In a small gearbox this gear turns the motor's drive through 90° and passes it on. It runs loose on a fixed 2 mm steel pin; heights along the pin are measured from the motor's axis, which crosses it. The nylon motor pinion has 9 teeth of module 0.5, a 2.85 mm tip radius, and lies 4.6 to 8.6 mm from the pin. The shaft's end is 4.5 mm from the pin. The reduction here is 24:9. The next gear, also nylon, has 36 teeth of module 0.5 at 20° with a profile shift of −0.3 modules, stands 12 mm from the pin and spans heights −1.1 to 1.1. The housing supports the gear at −4.4, and another gear on the same pin must be kept at 3.45. The motor gives 2.9 N mm at stall and 7,200 rpm free. Production is 10,000 a year, lightly greased.

Acetal runs well on a steel pin and against nylon teeth, and moulding forms both sets of teeth in one piece. The 24 face teeth stand between radii 5.9 and 7.1, well inside the motor pinion's length. They rise to −1.95, so they overlap the pinion by 0.9 mm, and the pinion's tips clear the tooth floor by 0.15 mm.

A 12-tooth pinion of module 0.5 rises from the middle and suits the 36-tooth gear at 12 mm centres. Its tip radius of 3.65 mm clears the motor shaft's end by 0.85 mm. At stall it carries 2.9 × 24/9 / 3 = 2.6 N.

A slim hub continues to height 3.35 and holds the neighbouring gear above the motor pinion, with 0.1 mm of play. The disc under the teeth is 1.3 mm thick, and the bore has 0.15 mm of play. The gate sits in a 0.4 mm dimple in the back, so its stub cannot rub on the housing.

CAD program (CadQuery, mm):

```python
"""Crown gear. Face teeth turn the drive through 90 degrees; its own pinion stands in their middle."""

import math
import cadquery as cq

DRAFT = 1
PIN_D = 2
PIN_BOSS = 4.4
PIN_PLAY = 0.15
THRUST = 0.1
LEAD_IN = 0.3
MODULE, PRESSURE = 0.5, 20
DEDENDUM, ROOT_ROUND, THINNING = 1.35, 0.35, 0.07  # the first two in modules
Z_CROWN, Z_SMALL = 24, 12
TEETH = {  # module, pressure angle, shift, addendum; long teeth stay in mesh with the bores' play
    Z_SMALL: (MODULE, PRESSURE, 0.3, 1)}
CROWN_BACK, CROWN_ROOT, CROWN_TIP, CROWN_TOP = -4.3, -3, -1.95, 1.4  # levels along the pins
CROWN_FLANKS = [(5.9, 0.54, 0.24), (7.1, 0.85, 0.13)]  # radius, half width at root and tip of a face tooth
SECOND_LEVELS = (3.45, 4.95, 7.9)
CROWN_HUB = SECOND_LEVELS[0] - THRUST
DIMPLE_D, DIMPLE_DEPTH, GATE_D, GATE_STUB = 3.2, 0.4, 1.8, 0.3  # each gear's gate is sunk, so that its stub stays under the face
GATE_AT = {"crown": 3.8}  # from the axis, clear of thrust faces and teeth


def polar(radius, degrees):
    return radius * math.cos(math.radians(degrees)), radius * math.sin(math.radians(degrees))


def lean(height, degrees=DRAFT):
    """How far a drafted wall moves over that height."""
    return height * math.tan(math.radians(degrees))


def level(z):
    return cq.Workplane("XY", origin=(0, 0, z))


def tip_radius(teeth):
    module, _, shift, addendum = TEETH[teeth]
    return module * (teeth / 2 + addendum + shift)


def gear_outline(teeth, z):
    """Involute teeth with round roots at level z, the first one on +x."""
    module, degrees, shift, _ = TEETH[teeth]
    pressure, pitch = math.radians(degrees), module * teeth / 2
    base, root, tip = pitch * math.cos(pressure), pitch - module * (DEDENDUM - shift), tip_radius(teeth)
    involute = lambda a: math.tan(a) - a
    thick = module * (math.pi / 2 + 2 * shift * math.tan(pressure)) - THINNING
    half = lambda r: math.degrees(thick / (2 * pitch) + involute(pressure) - involute(math.acos(min(1, base / r))))
    heel = root + ROOT_ROUND * module
    foot = max(base, heel)
    middle, step = (foot + tip) / 2, 360 / teeth
    outline = level(z).moveTo(*polar(heel, -half(foot)))
    for k in range(teeth):
        at = lambda r, angle: polar(r, angle + k * step)
        if heel < foot:
            outline = outline.lineTo(*at(foot, -half(foot)))
        outline = (
            outline.threePointArc(at(middle, -half(middle)), at(tip, -half(tip)))
            .lineTo(*at(tip, half(tip)))
            .threePointArc(at(middle, half(middle)), at(foot, half(foot)))
        )
        if heel < foot:
            outline = outline.lineTo(*at(heel, half(foot)))
        outline = outline.threePointArc(at(root, step / 2), at(heel, step - half(foot)))
    return outline.close()


def pin_bore(low, high, pin):
    """A running bore with a chamfer at each end."""
    r, edge = (pin + PIN_PLAY) / 2, LEAD_IN / 2
    return (
        cq.Workplane("XZ")
        .polyline([(0, low), (r + edge, low), (r, low + edge), (r, high - edge), (r + edge, high), (0, high)])
        .close()
        .revolve(360, (0, 0), (0, 1))
    )


def gate_dimple(gear, z):
    """The hollow round the gate's stub in a gear's underside, at level z."""
    x = GATE_AT[gear]
    hollow = cq.Solid.makeCone(
        DIMPLE_D / 2, DIMPLE_D / 2 - DIMPLE_DEPTH / 2, DIMPLE_DEPTH, cq.Vector(x, 0, z))
    stub = level(z + DIMPLE_DEPTH - GATE_STUB).center(x, 0).circle(GATE_D / 2).extrude(GATE_STUB)
    return cq.Workplane(obj=hollow).cut(stub)


tooth = cq.Solid.makeLoft(
    [
        cq.Wire.makePolygon(
            [
                cq.Vector(radius, -root, CROWN_ROOT),
                cq.Vector(radius, root, CROWN_ROOT),
                cq.Vector(radius, tip, CROWN_TIP),
                cq.Vector(radius, -tip, CROWN_TIP),
            ],
            close=True,
        )
        for radius, root, tip in CROWN_FLANKS
    ],
    True,
)
face_teeth = cq.Workplane("XY").polarArray(0, 0, 360, Z_CROWN).eachpoint(lambda loc: tooth.moved(loc))

# spaces the second gear above the motor's pinion
hub = cq.Solid.makeCone(
    PIN_BOSS / 2, PIN_BOSS / 2 - lean(CROWN_HUB - CROWN_TOP), CROWN_HUB - CROWN_TOP, cq.Vector(0, 0, CROWN_TOP))

crown = (
    level(CROWN_BACK)
    .circle(CROWN_FLANKS[-1][0] + 0.1)
    .extrude(CROWN_ROOT - CROWN_BACK)
    .union(face_teeth)
    .union(gear_outline(Z_SMALL, CROWN_ROOT).extrude(CROWN_TOP - CROWN_ROOT))
    .union(cq.Workplane(obj=hub))
    .cut(pin_bore(CROWN_BACK, CROWN_HUB, PIN_D))
    .cut(gate_dimple("crown", CROWN_BACK))
)

result = crown
```
